On overload, a strip in each pole of a 200 A breaker bends with heat and pushes the trip bar.

Heights are from the breaker's back, sides from the pole's middle.

- The foot lies on a heater from 17 mm up, held by a 3 mm rivet end at 20.5 mm and a 2 mm peg 4.25 mm right. The strip must carry no current.
- At 53 mm, 6.5 mm to the right, an M3 adjusting screw pushes the bar's finger forward. Tripping takes 2.9 mm of free bending at about 140 °C (estimate, to be tested).
- A steel channel, 16 mm wide inside, surrounds the strip from 17.5 to 35.5 mm.
- In front, the magnetic trip's armature blocks the strip's path 2.9 to 10.2 mm left above 41 mm, and beyond 7.3 mm right below 45 mm.
- A spring, 3.5 mm inside, presses at 28 mm and must stay centred.
- 60,000 a year.

Heat has to become movement without any other drive, so the part is clad bimetal strip, 0.8 thick. Its faster-growing side faces the heater, and it bends away toward the finger. I estimate 0.0245 mm per kelvin at the screw: from 20 to 140 °C that is 2.9 mm.

Only the foot is fastened, so practically no current passes through the blade. Just above the foot a joggle lifts the blade 0.5 mm off the heater. The free length then always starts at the same place, and so does the calibration.

The blade is 14 mm wide inside the channel. Higher up, its left side is cut away to 2 mm from the middle, because the armature's tail stands there. On the right it widens only above the ear, to surround the screw.

Sheet of 0.8 mm would hold under two turns of M3. A drawn collar makes that 1.8 mm, or over three. A nib of 2.4 mm centres the spring. All of this but the thread is formed in one die.

The part in OpenSCAD (millimetres):

```openscad
/* Bimetal. Faces the heater with the side that grows, is riveted to it cold by its foot, and carries no current. Its screw moves 0.0245 for each kelvin.
Gap, play and its own give take 1.9 and the bite 1: it trips at 140 C, which 260 A reach, and barely stirs the bar at 200 A in air of 40 C. */

$fn = 96;
eps = 0.01;

SIDES = [-1, 1];
CHAMBER_HALF = 12.5;
SMALL_PIVOT_D = 3;
BIMETAL_W = 14;
BIMETAL_T = 0.8;
BIMETAL_ZS = [17, 57];
BIMETAL_ROOT = 23.3;
JOGGLE = 0.5;  // the bimetal's blade stands clear of the heater, so its free length begins at the joggle
JOGGLE_L = 2;
STAY_Z = 20.5;
PEG_X = 4.25;
PEG_HOLE_D = 2.1;
MAGNET_HALF = 10.5;
ARMATURE_AT = [-44, 42];
CAL_X = 6.5;
CAL_Z = 53;
CAL_D = 3;
CAL_COLLAR_H = 1;
BIAS_Z = 28;
NIB_D = 2.4;
BIAS_NIB_H = 0.45;

// A point given from a pivot, turned by an angle, and counted from the pivot's origin.
function turned(point, angle, about = [0, 0]) =
    let (c = cos(angle), s = sin(angle))
    [about.x + point.x * c - point.y * s, about.y + point.x * s + point.y * c];

function heading(start, end) = atan2(end.y - start.y, end.x - start.x);

function unit(v) = v / norm(v);

// The arc that rounds corner p = [u, v, radius] between its neighbours a and b.
function rounded(a, p, b) =
    let (corner = [p.x, p.y], r = p[2])
    r == 0 ? [corner] :
    let (
        u = unit([a.x, a.y] - corner),
        v = unit([b.x, b.y] - corner),
        half = acos(u * v) / 2,
        centre = corner + unit(u + v) * r / sin(half),
        start = corner + u * r / tan(half) - centre,
        sweep = (180 - 2 * half) * sign(cross(v, u)),
        steps = ceil($fn * abs(sweep) / 360)
    )
    [for (i = [0 : steps]) turned(start, sweep * i / steps, centre)];

// A face inside corner points [u, v, radius].
module outline(points) {
    n = len(points);
    polygon([for (i = [0 : n - 1])
        each rounded(points[(i + n - 1) % n], points[i], points[(i + 1) % n])]);
}

// One edge of a bent strip, as corner points with their radii.
function bent_edge(path, thickness, radius, side) =
    let (last = len(path) - 1)
    [for (i = [0 : last])
        let (
            j = max(i - 1, 0),
            k = min(i, last - 1),
            before = heading(path[j], path[j + 1]),
            bend = heading(path[k], path[k + 1]) - before,
            corner = turned([0, side * thickness / 2 / cos(bend / 2)], before + bend / 2, path[i])
        )
        [corner.x, corner.y, bend == 0 ? 0 : radius + (side * bend < 0 ? thickness : 0)]];

// The section of a strip whose middle follows a path, bent to one inside radius.
module bent(path, thickness, radius) {
    left = bent_edge(path, thickness, radius, 1);
    outline(concat(
        bent_edge(path, thickness, radius, -1),
        [for (i = [len(left) - 1 : -1 : 0]) left[i]]));
}

// A round pin along y, between two values of y.
module pin(x, z, d, ends) {
    translate([x, ends[0], z])
        rotate([-90, 0, 0])
            cylinder(d = d, h = ends[1] - ends[0]);
}

BIMETAL_OUTLINE = [for (p = [
    each [for (s = SIDES) [s * BIMETAL_W / 2, BIMETAL_ZS[0]]],
    [BIMETAL_W / 2, CAL_Z - 7], [MAGNET_HALF, CAL_Z - 3.5], [MAGNET_HALF, BIMETAL_ZS[1]],
    [-2, BIMETAL_ZS[1]], [-2, ARMATURE_AT[1]], [-BIMETAL_W / 2, ARMATURE_AT[1] - 4]
]) [p.x, p.y, 1]];
BIMETAL_PATH = [for (p = [
    [0, BIMETAL_ZS[0]], [0, BIMETAL_ROOT], [JOGGLE, BIMETAL_ROOT + JOGGLE_L], [JOGGLE, BIMETAL_ZS[1]]
]) [BIMETAL_T / 2 + p.x, p.y]];

face = JOGGLE + BIMETAL_T;

difference() {
    union() {
        intersection() {
            rotate([90, 0, 90])
                linear_extrude(2 * CHAMBER_HALF, center = true)
                    bent(BIMETAL_PATH, BIMETAL_T, BIMETAL_T);
            rotate([90, 0, 0])
                linear_extrude(4 * face, center = true)
                    outline(BIMETAL_OUTLINE);
        }
        // tapped collar
        pin(CAL_X, CAL_Z, CAL_D + BIMETAL_T, [face - BIMETAL_T / 2, face + CAL_COLLAR_H]);
        // nib, pushed part way out of the sheet
        pin(0, BIAS_Z, NIB_D, [face - BIMETAL_T / 4, face + BIAS_NIB_H]);
    }
    pin(CAL_X, CAL_Z, CAL_D, [JOGGLE - eps, face + CAL_COLLAR_H + eps]);
    for (hole = [[0, SMALL_PIVOT_D], [PEG_X, PEG_HOLE_D]])
        pin(hole[0], STAY_Z, hole[1], [-eps, BIMETAL_T + eps]);
    pin(0, BIAS_Z, NIB_D, [JOGGLE - eps, JOGGLE + BIAS_NIB_H]);
}
```
